This cover closes a folding quadcopter's body and holds down its hinged arms; x runs left from the centre plane, y to the tail and z up from the floor. The hull offers hollow posts with 3.7 mm bores at (±25.3, -42) and (±27, 38.5), the rear ones lengthened to 3.9 mm along y, all open from below, and seats at (±22.2, -59.5), z 40.8; round each post a wave washer, 0.3 mm high when pressed with 13 N, lies on an arm's eye at z 45.4 in front and 25.2 behind, and the arms rise to z 48.2 and 28 as they swing in. A sensor with a 19.2 mm square foot sits at (0, -31), z 54.2, its 10.2 by 2.5 mm plug at y -27 and two barbed legs at x ±6.8, y -32.5; a 6.6 mm button is at (0, -3.5), its 8.6 mm collar, top at z 50.95, to be kept under the roof; warm air leaves at the tail, no fastener may show on top; 100,000 a year. The hull's edge meets the cover at z 45.6 along the front arms, 42.5 behind them and 25.4 at the rear hinges; at the tail the cover clears the hull's battery tunnel, 37.8 mm wide and up to z 39.2, and the catch channel on it, 23.4 mm wide and up to z 41.8. The cover also keeps down a detent spring on the inner side of each post, top at z 45.1 in front and 24.9 behind, and a lamp at (±19.3, -68.6), top at z 44.5.

The cover has to clamp four hinges and still look clean from above, so everything that holds it hangs underneath. I mould it in ABS with a 1.2 mm skin.

Bosses of 3.6 mm enter the posts' 3.7 mm wide bores. Each has a 1.3 mm pilot hole for a thread-forming screw from below; two more bosses do the same at the nose. Round each hinge boss a collar ends 0.3 mm above the eye and presses the washer to its 13 N. A rib ties each front hinge to its nose screw. For the screws 5.5 mm of pilot hole would do, but above it the six bosses would be solid, 3.7 mm thick behind a 1.2 mm skin, and would leave sink marks on top. So the holes go on nearly to the skin, 7 mm deep at the front hinges and the nose and 10.5 mm at the rear hinges. The bosses' walls, up to 1.4 mm, are still a little thicker than the skin, so the mould gives the top a fine matt texture, on which the faint rings that they may leave hardly show.

The underside is relieved 0.2 mm above the arms' ridges, so that they can swing in. In front the relief reaches z 48.4. Shoulders that fall 0.44 mm per millimetre outward would keep less than 0.1 mm of the 1.2 mm skin over it at their edge, near (±26.8, -25), which won't fill in the mould. So they fall only about 0.3 mm per millimetre there: their outside stands at least 1.3 mm above the relief, and the skin keeps its 1.2 mm. The roof has a flat pad at z 54.2 for the sensor, with openings for its plug and legs, and a 7 mm hole for the button. Nine slots, 1.6 mm wide, let the air out at the tail.

The model, in CadQuery:

```python
"""Top cover."""

import math
import cadquery as cq

WALL = 1.2
DRAFT, FINE, SHUT = 1.0, 0.6, 3  # degrees on skins; on ribs and bosses; where the halves of a mould shut on each other
PLAY, SNUG, LEAD_IN = 0.2, 0.1, 0.3  # between mouldings that move on each other; round spigots; chamfer of bores and pins
LARGE_PILOT = 1.3
FRONT_PILOT_L, REAR_PILOT_L = 7, 10.5  # nearly to the skin, as solid bosses would leave sink marks on top
LARGE_BOSS = 3.7
FRONT_PIVOT, FRONT_Z, FRONT_OPEN, FRONT_FOLD = (25.3, -42), 35.2, -30, 112
REAR_PIVOT, REAR_Z, REAR_OPEN, REAR_FOLD = (27, 38.5), 15, 33, -120
HINGES = ((FRONT_PIVOT, FRONT_Z, FRONT_OPEN, FRONT_FOLD), (REAR_PIVOT, REAR_Z, REAR_OPEN, REAR_FOLD))
POST_FLOOR = 5.6
WAVE_D = 8.6
WAVE_FITTED = 0.3
LEAF_BACK = 5.8
ARM_W = 9.2
ARM_RIDGE = 13
NECK_LOW = 4.2
NECK_TOP = 10.2
ROOF_START = 12
RIDGE_START = 17
EYE_D = 9.6
DECK_Z = 39.2
SHOULDER_Z = 45.6
WAIST_Z = 42.5
LUG_Z = 25.4
SEAM = ((-84, 48.5), (-68, 45), (-52, SHOULDER_Z), (-17, SHOULDER_Z), (-16, WAIST_Z), (0, WAIST_Z), (7, 40.3), (16, 33.5), (21, LUG_Z), (60, LUG_Z))
TUB_X = 21
TAIL_Y = 51.5
TUNNEL_FOOT = 18.9
BROW_Z = 48.5
CAP, CAP_TOP, CAP_BEVEL = ((17, 53.3), (30.3, 47.8, 4), (34.6, 43, 4), (35, 28.3, 4), (17, 16.5)), 32.8, 1.8
CAP_PAD = ((18, 50), (25.5, 47.3), (27, 33), (18, 28.8))
CANOPY = ((0, -81.7), (16, -80.3), (28.4, -68), (30.4, -50), (30.4, -29.5), (20.6, -16.3))
CANOPY_Z, FLANK_LEAN, TAIL_LEAN, FLANK_TAPER = 44, 4, 18, 0.8
ROOF = ((-84, 16, 48.4, 0.27), (-68, 16, 50.5, 0.34), (-50, 16, 52.4, 0.37), (-30, 15.6, 53.4, 0.32), (-10, 15, 53.3, 0.36),
        (12, 14.4, 52.9, 0.54), (34, 13.6, 52.1, 0.48), (56, 12.8, 50.6, 0.3))  # y, crease across, crease height, fall of the shoulder, which is flatter over the folded front arms
CROWN = 0.5
SCOOP, SCOOP_FLOOR = ((14.6, 10), (12.4, 40.6, 2), (0, 42.2)), ((10, 54), (30, 51.8), (44, 49.6))
NOSE_SCREW = (22.2, -59.5)
OUTLET_Z = (43.6, 49.4)
OUTLETS = 9
GRILLE_PITCH = 2.8
GRILLE_W = 1.6
LAMP_AT = (20.3, -69.7)
LAMP_ANGLE = -50
LAMP_H = 5.6
BUTTON_Y = -3.5
BUTTON_D = 6.6
BUTTON_STOP = 51.4
TURRET_Y = -31
TURRET_SEAT = 54.2
TURRET_NECK = 9.6
TURRET_NECK_R = 4.2
TURRET_PLUG_Y = 4
LATCH_X = 6.2
LATCH_Y = -1.5
LATCH_W = 4.4
LATCH_T = 1.2
LATCH_BARB = 0.45
PACK_TOP = 37.8
CATCH_W = 20
CATCH_T = 1.5
CATCH_GAP = 1.1
CATCH_TOP = PACK_TOP + CATCH_GAP + CATCH_T
HOOD_X = CATCH_W / 2 + 0.5
HOOD_LOW = CATCH_TOP + PLAY


def polar(r, angle, about=(0, 0)):
    return about[0] + r * math.cos(math.radians(angle)), about[1] + r * math.sin(math.radians(angle))


def both(half):
    """The whole outline from its left half."""
    return [*half, *[(-p[0], *p[1:]) for p in reversed(half) if p[0]]]


def pair(*spots):
    """Each place on the left and on the right."""
    return [(side * x, y) for x, y in spots for side in (1, -1)]


def sided(points, side):
    return [(side * p[0], *p[1:]) for p in points]


def oblong(x0, x1, y0, y1):
    return [(x0, y0), (x1, y0), (x1, y1), (x0, y1)]


def inset(points, by):
    """The convex outline with each side moved inward."""
    corners = [cq.Vector(p[0], p[1], 0) for p in points]
    sides = list(zip(corners, corners[1:] + corners[:1]))
    turn = math.copysign(1, sum(a.cross(b).z for a, b in sides))
    inward = [cq.Vector(0, 0, turn).cross(b - a).normalized() for a, b in sides]
    moved = []
    for k, p in enumerate(points):
        a, b = inward[k - 1], inward[k]
        shift = (a + b) * (by / (1 + a.dot(b)))
        radius = max(p[2] - by, 0.4) if p[2:] and p[2] else 0
        moved.append((p[0] + shift.x, p[1] + shift.y, radius))
    return moved


def outline(points, z):
    """A closed outline at a height, its corners rounded where they have a radius."""
    wire = cq.Wire.makePolygon([cq.Vector(p[0], p[1], z) for p in points], close=True)
    rounded = [p for p in points if p[2:] and p[2]]
    if rounded:
        corners = [v for v in wire.Vertices() if any(math.dist((v.X, v.Y), p[:2]) < 1e-6 for p in rounded)]
        wire = wire.fillet2D(rounded[0][2], corners)
    return wire


def pad(points, start, end, taper):
    """A solid on an outline from one height up to another; its sides lean in toward the end."""
    top = inset(points, (end - start) * slope(taper))
    return cq.Workplane(obj=cq.Solid.makeLoft([outline(points, start), outline(top, end)], True))


def boss(spots, d, start, end, taper=FINE):
    """Round bosses or holes of diameter d at the start, which narrow toward the end."""
    height, way = abs(end - start), cq.Vector(0, 0, math.copysign(1, end - start))
    feet = [cq.Vector(x, y, start) for x, y in spots]
    if taper:
        posts = [cq.Solid.makeCone(d / 2, d / 2 - height * slope(taper), height, foot, way) for foot in feet]
    else:
        posts = [cq.Solid.makeCylinder(d / 2, height, foot, way) for foot in feet]
    return cq.Workplane().newObject(posts)


def spigot(spots, d, start, end, taper=FINE, size=LEAD_IN):
    """Bosses with a chamfered end; d is their size at the chamfer."""
    edge = end - math.copysign(size, end - start)
    return boss(spots, d, edge, start, -taper).add(boss(spots, d, edge, end, 45))


def block(x0, x1, y0, y1, z0, z1):
    return cq.Workplane("XY", origin=(x0, y0, z0)).box(x1 - x0, y1 - y0, z1 - z0, centered=False)


def slope(angle):
    return math.tan(math.radians(angle))


def under_seam():
    """All that lies under the seam between hull and cover."""
    profile = [*SEAM, (90, LUG_Z), (90, -30), (-120, -30), (-120, BROW_Z)]
    return cq.Workplane("YZ").polyline(profile).close().extrude(80, both=True)


def under_roof(depth):
    """The crowned back with its two sloping shoulders."""
    sections = []
    for y, crease, height, fall in ROOF:
        top, edge = height - depth, height - depth * math.hypot(1, fall) - fall * (37 - crease)
        section = (
            cq.Workplane("XZ", origin=(0, y, 0))
            .moveTo(-crease, top)
            .threePointArc((0, top + CROWN), (crease, top))
            .lineTo(37, edge)
            .lineTo(37, 10)
            .lineTo(-37, 10)
            .lineTo(-37, edge)
            .close()
        )
        sections.append(section.val())
    return cq.Workplane(obj=cq.Solid.makeLoft(sections))


def scoop(depth):
    """The dip in the back, ahead of the tail's rim."""
    (y0, z0), middle, (y1, z1) = [(y, z - depth) for y, z in SCOOP_FLOOR]
    return (
        cq.Workplane("YZ")
        .moveTo(y0, z0)
        .threePointArc(middle, (y1, z1))
        .lineTo(y1 + 4, z1)
        .lineTo(y1 + 4, 56)
        .lineTo(y0, 56)
        .close()
        .extrude(20, both=True)
        .intersect(pad(inset(both(SCOOP), 0.9 - depth), 49.2 - depth, 56, -12))
    )


def canopy(depth=0.0):
    """The top cover's skin as a solid, or the surface so far under it."""
    low, high = LUG_Z - 2, 55
    flank = []
    for z in (low, high):
        x, y = TUB_X + (WAIST_Z - z) * slope(FLANK_LEAN), tail_wall(z)
        flank.append(outline(inset(both([(x, -20), (x - FLANK_TAPER, y)]), depth), z))
    skin = (
        cq.Workplane(obj=cq.Solid.makeLoft(flank, True))
        .union(pad(inset(both([*CANOPY, (14, -7.5)]), depth), CANOPY_Z, high, 3))
        .intersect(under_roof(depth))
        .cut(scoop(depth))
    )
    for side in (1, -1):
        skin = skin.union(lug_cap(side, depth))
    return skin


def lug_cap(side, depth):
    return (
        pad(inset(sided(CAP, side), depth), LUG_Z - 2, CAP_TOP - depth, 2)
        .faces(">Z")
        .edges()
        .chamfer(CAP_BEVEL - depth * 0.6)
        .cut(block(-40, 40, TAIL_Y + 0.4 - depth, 60, 0, 40))
    )


def tail_opening():
    tunnel = pad(oblong(-TUNNEL_FOOT - 0.35, TUNNEL_FOOT + 0.35, 44, 64), LUG_Z - 3, DECK_Z + PLAY, SHUT)
    hood = pad(oblong(-HOOD_X - WALL - 0.5, HOOD_X + WALL + 0.5, 44, 64), DECK_Z - 1, HOOD_LOW + WALL + PLAY, SHUT)
    return tunnel.union(hood)


def tail_wall(z, depth=0.0):
    return TAIL_Y + 0.7 - (z - LUG_Z) * slope(TAIL_LEAN) - depth


def outlets():
    """Air slots in the tail."""
    low, high = OUTLET_Z
    front = tail_wall(high, WALL + 0.1)
    return (
        cq.Workplane("XY", origin=(0, (front + TAIL_Y) / 2, (low + high) / 2))
        .rarray(GRILLE_PITCH, 1, OUTLETS, 1)
        .box(GRILLE_W, TAIL_Y - front, high - low)
    )


def arm_reliefs():
    """Room under shoulders and lug caps for the ridges of the folded arms."""
    reliefs = cq.Workplane()
    for side in (1, -1):
        reliefs = reliefs.union(pad(swing(HINGES[1], side), LUG_Z - 1, REAR_Z + ARM_RIDGE + PLAY, 3))
        reliefs = reliefs.union(ridge_sweep(side))
    return reliefs


def ridge_sweep(side):
    low, high = FRONT_Z + NECK_TOP + PLAY, FRONT_Z + ARM_RIDGE + PLAY
    fall = (RIDGE_START - ROOF_START) / (high - low)
    foot = cq.Vector(side * FRONT_PIVOT[0], FRONT_PIVOT[1], low - 2)
    roof = cq.Solid.makeCone(ROOF_START - 2 * fall, RIDGE_START + fall, high - low + 3, foot, cq.Vector(0, 0, 1))
    return pad(swing(HINGES[0], side), CANOPY_Z, high, 3).cut(cq.Workplane(obj=roof))


def cover_fittings():
    """Bosses, collars and pins under the top cover."""
    inside = cq.Workplane()
    for (x, y), z, _, _ in HINGES:
        ceiling = z + NECK_TOP + WAVE_FITTED
        inside = inside.union(boss(pair((x, y)), EYE_D - 0.6, ceiling, z + 17, -FINE))
        inside = inside.cut(boss(pair((x, y)), EYE_D - 2.8, ceiling, z + 17, FINE))
        for side in (1, -1):
            leaf = sided(oblong(x - LEAF_BACK - 0.6, x - 4, y - 0.7, y + 0.7), side)
            inside = inside.union(pad(leaf, ceiling, z + 17, -FINE))  # holds the detent spring down
        inside = inside.union(spigot(pair((x, y)), LARGE_BOSS - SNUG, z + 17, z + POST_FLOOR))
    inside = inside.union(spigot(pair(NOSE_SCREW), LARGE_BOSS, 54, FRONT_Z + POST_FLOOR))
    for side in (1, -1):  # a rib from each front hinge to its nose screw
        x, y = NOSE_SCREW
        rib = sided(oblong(x, x + WALL, y + 0.8, FRONT_PIVOT[1] - 3), side)
        inside = inside.union(pad(rib, FRONT_Z + NECK_TOP + WAVE_FITTED, 54, -FINE))
    inside = inside.union(boss([(0, BUTTON_Y)], BUTTON_D + 2.6, BUTTON_STOP, 54, 0))
    inside = inside.union(boss(pair(polar(-1.5, LAMP_ANGLE, LAMP_AT)), 1.8, DECK_Z + LAMP_H - 0.2, 54, -FINE))  # holds the lamp down
    return inside.intersect(canopy(WALL / 2).union(under_seam()))


def make_top_cover():
    neck = (
        cq.Workplane("XY", origin=(0, TURRET_Y, TURRET_SEAT - 1))
        .box(2 * TURRET_NECK, 2 * TURRET_NECK, 1, centered=(True, True, False))
        .edges("|Z")
        .fillet(TURRET_NECK_R)
    )
    cover = canopy().union(neck)
    for side in (1, -1):  # raised panel on each lug cap, with a groove round it
        groove, wedge = cap_panel(side)
        cover = cover.cut(groove).union(wedge)
    cover = (
        cover.cut(canopy(WALL))
        .cut(under_seam())
        .cut(tail_opening())
        .cut(outlets())
        .cut(arm_reliefs())
        .cut(boss(pair(FRONT_PIVOT), WAVE_D + 2 * PLAY, SHOULDER_Z - 1, FRONT_Z + NECK_TOP + WAVE_FITTED, 0))
        .union(cover_fittings())
    )
    for ((x, y), z, _, _), depth in zip(HINGES, (FRONT_PILOT_L, REAR_PILOT_L)):
        cover = cover.cut(boss(pair((x, y)), LARGE_PILOT, z + POST_FLOOR, z + POST_FLOOR + depth, FINE))
    cover = cover.cut(boss(pair(NOSE_SCREW), LARGE_PILOT, FRONT_Z + POST_FLOOR, FRONT_Z + POST_FLOOR + FRONT_PILOT_L, FINE))
    bore = BUTTON_D + 2 * PLAY
    cover = cover.cut(boss([(0, BUTTON_Y)], bore, 50, 56, 0))
    cover = cover.cut(boss([(0, BUTTON_Y)], bore + 2 * LEAD_IN, BUTTON_STOP, BUTTON_STOP + LEAD_IN + 0.1, 45))
    plug_y, latch_y = TURRET_Y + TURRET_PLUG_Y, TURRET_Y + LATCH_Y
    cover = cover.cut(block(-5.4, 5.4, plug_y - 1.6, plug_y + 1.6, 50, 56))  # the sensor's plug
    for side in (1, -1):  # the sensor's legs
        leg = oblong(LATCH_X - 0.05, LATCH_X + LATCH_T + LATCH_BARB + PLAY, latch_y - LATCH_W / 2 - PLAY, latch_y + LATCH_W / 2 + PLAY)
        cover = cover.cut(pad(sided(leg, side), 50, 56, 0))
    return cover


def cap_panel(side):
    """The groove and the wedge that it frames."""
    groove = pad(inset(sided(CAP_PAD, side), -0.7), CAP_TOP - 0.3, CAP_TOP + 1, 0).cut(flank_solid())
    above = sided([(17, CAP_TOP + 1.3), (28, CAP_TOP + 0.1), (28, 40), (17, 40)], side)
    wedge = pad(sided(CAP_PAD, side), CAP_TOP - 0.5, CAP_TOP + 1.2, 8).cut(
        cq.Workplane("XZ").polyline(above).close().extrude(60, both=True)
    )
    return groove, wedge


def flank_solid():
    return block(-TUB_X - 0.3, TUB_X + 0.3, 0, 60, 20, 40)


def swing(hinge, side):
    """The sector that an arm sweeps between its stops, which are on the hull."""
    pivot, _, start, fold = hinge
    half, way = ARM_W / 2 - NECK_LOW * slope(DRAFT), math.copysign(90, fold)
    apex = polar(-half / math.sin(math.radians(abs(fold) / 2)), start + fold / 2, pivot)
    ends = [polar(half, angle + turn, polar(26, angle, pivot)) for angle, turn in ((start, -way), (start + fold, way))]
    return sided([apex, ends[0], polar(36, start + fold / 2, pivot), ends[1]], side)


result = make_top_cover()
```
